This piece fills the round recess in the outer face of a 60 mm robot wheel and gives the wheel's fixing screw its seat. It is what people see of the wheel's middle, and it should look like a car wheel in a contrasting colour.

From the recess floor, outwards:
- Recess 29.4 mm across at the floor, with a 0.6 mm corner radius, and 29.6 mm at 6.8 mm. The wheel's face is at 9.5 mm; stay below it.
- The floor has a 3.3 mm centre hole and a 2.1 mm hole, 1.8 mm deep, 7.8 mm off centre, to stop the piece turning.
- Screw: 1.8 mm, 25 mm long under a 4.8 mm washer head. It must bite 5 mm into an axle whose end lies 17.8 mm below the floor.
- Load: the screw's clamping and a few newtons of side thrust.
- Indoors, handled by pupils. 16,000 a year.

The screw fixes the one critical size: 25 − 17.8 − 5 = 2.2 mm of floor under its head. A hub round it, open 5.4 mm at the top, lets the head and a driver in. The flat floor under the hub rests on the recess, so clamping puts the plastic in compression.

For the look, a dish rises from the floor to a rim 29.2 mm across, and five pairs of spokes zigzag between hub and rim with windows between them. The spokes are 1.1 mm wide and stand 0.8 mm above the rim. The top is at 7.4 mm, 2.1 mm inside the wheel's face.

Moulded ABS gives this detail and the colour without painting. The dish is hollow underneath with a wall of 1.3 mm at the rim and about 1.5 mm on the slope, because a solid rim would sink. The hollow also clears the recess's corner radius. A tapered 2 mm peg enters the off-centre hole.

The part in CadQuery (millimetres):

```python
"""Centre insert."""

import math
import cadquery as cq

DRAFT = 1
FIT = 0.1  # the hub's foot is this much wider on each side than its top, for draft
SCREW_PLAY = 0.2
INSERT_R = 14.6
INSERT_WALL = 1.3
INSERT_HEIGHT = 6.6
DISH_R = (9.6, 12)
INSERT_HUB = (5.4, 7.4)
INSERT_SEAT = 1.5
SCREW_SEAT = 2.2  # the hub's floor under the wheel screw
SPOKE_PAIRS = 5
SPOKE_WIDTH = 1.1
SPOKE_RISE = 0.8
SPOKE_OUTER = (12.5, 21)  # radius, half angle
SPOKE_INNER = (6.2, 24)
SPOKE_WEB = (1.4, 0.4)  # from the hub to each fork: its width, and how far it lies under the spokes
INSERT_WINDOW = (5, 9, 15)  # radii, half angle
PEG_D = 2
PEG_CIRCLE = 7.8
WHEEL_SCREW = (1.8, 25)  # diameter, length


def tan(degrees):
    return math.tan(math.radians(degrees))


def polar(radius, degrees):
    return radius * math.cos(math.radians(degrees)), radius * math.sin(math.radians(degrees))


def post(d, start, end, draft=DRAFT):
    """A round boss or core pin along z, d across at its start and drafted toward its end."""
    length = abs(end - start)
    cone = cq.Solid.makeCone(d / 2, d / 2 - length * tan(draft), length, cq.Vector(0, 0, start), cq.Vector(0, 0, end - start))
    return cq.Workplane(obj=cone)


def turned(points):
    return cq.Workplane("XZ").polyline(points).close().revolve(360, (0, 0, 0), (0, 1, 0))


def insert_underside():
    """The room under the insert's dish, from its floor's edge out to its rim."""
    return [(DISH_R[0] + INSERT_WALL * 0.8, 0), (DISH_R[1] + INSERT_WALL * 0.8, INSERT_HEIGHT - INSERT_WALL), (INSERT_R, INSERT_HEIGHT - INSERT_WALL)]


def spoke_outline(shift):
    """One side of the rib that zigzags between hub and rim, shift outside its middle line."""
    pitch = 360 / SPOKE_PAIRS
    (outer, wide), (inner, narrow) = ((r + shift, half + math.degrees(shift / r)) for r, half in (SPOKE_OUTER, SPOKE_INNER))
    outline = cq.Workplane("XY").moveTo(*polar(outer, -wide))
    for k in range(SPOKE_PAIRS):
        outline = (
            outline.threePointArc(polar(outer, k * pitch), polar(outer, k * pitch + wide))
            .lineTo(*polar(inner, k * pitch + narrow))
            .lineTo(*polar(inner, (k + 1) * pitch - narrow))
            .lineTo(*polar(outer, (k + 1) * pitch - wide))
        )
    return outline.close().val()


def spoke_body(side):
    """All that lies within one side of the rib, drafted toward the top."""
    foot = spoke_outline(side * (SPOKE_WIDTH / 2 + top * tan(DRAFT)))
    head = spoke_outline(side * SPOKE_WIDTH / 2).moved(cq.Location(cq.Vector(0, 0, top)))
    return cq.Workplane(obj=cq.Solid.makeLoft([foot, head], True))


top = INSERT_HEIGHT + SPOKE_RISE
height = top - SPOKE_WEB[1]
web_top = SPOKE_WEB[0] / 2
web_foot = web_top + height * tan(DRAFT)
web = (
    cq.Workplane("YZ", origin=(INSERT_HUB[0] / 2, 0, 0))
    .polyline([(-web_foot, 0), (web_foot, 0), (web_top, height), (-web_top, height)])
    .close()
    .extrude(SPOKE_INNER[0] - INSERT_HUB[0] / 2)
)

body = (
    spoke_body(1)
    .cut(spoke_body(-1))
    .union(turned([(0, 0), (INSERT_R, 0), (INSERT_R, INSERT_HEIGHT), (DISH_R[1], INSERT_HEIGHT), (DISH_R[0], INSERT_SEAT), (0, INSERT_SEAT)]))
    .cut(turned([*insert_underside(), (INSERT_R, 0)]))
    .union(post(INSERT_HUB[1] + 2 * FIT, INSERT_SEAT, top))
)
for k in range(SPOKE_PAIRS):
    body = body.union(web.rotate((0, 0, 0), (0, 0, 1), (k + 0.5) * 360 / SPOKE_PAIRS))
body = body.cut(post(INSERT_HUB[0], top, SCREW_SEAT))
body = body.cut(cq.Workplane("XY").circle((WHEEL_SCREW[0] + SCREW_PLAY) / 2).extrude(SCREW_SEAT))

near, far, half = INSERT_WINDOW
window = (
    cq.Workplane("XY")
    .polyline([polar(near, -half), polar(far, -half), polar(far, half), polar(near, half)])
    .close()
    .extrude(INSERT_SEAT)
)
for k in range(SPOKE_PAIRS):
    body = body.cut(window.rotate((0, 0, 0), (0, 0, 1), k * 360 / SPOKE_PAIRS))
body = body.union(post(PEG_D, 0, -INSERT_SEAT, 3 * DRAFT).translate((-PEG_CIRCLE, 0, 0)))

result = body
```
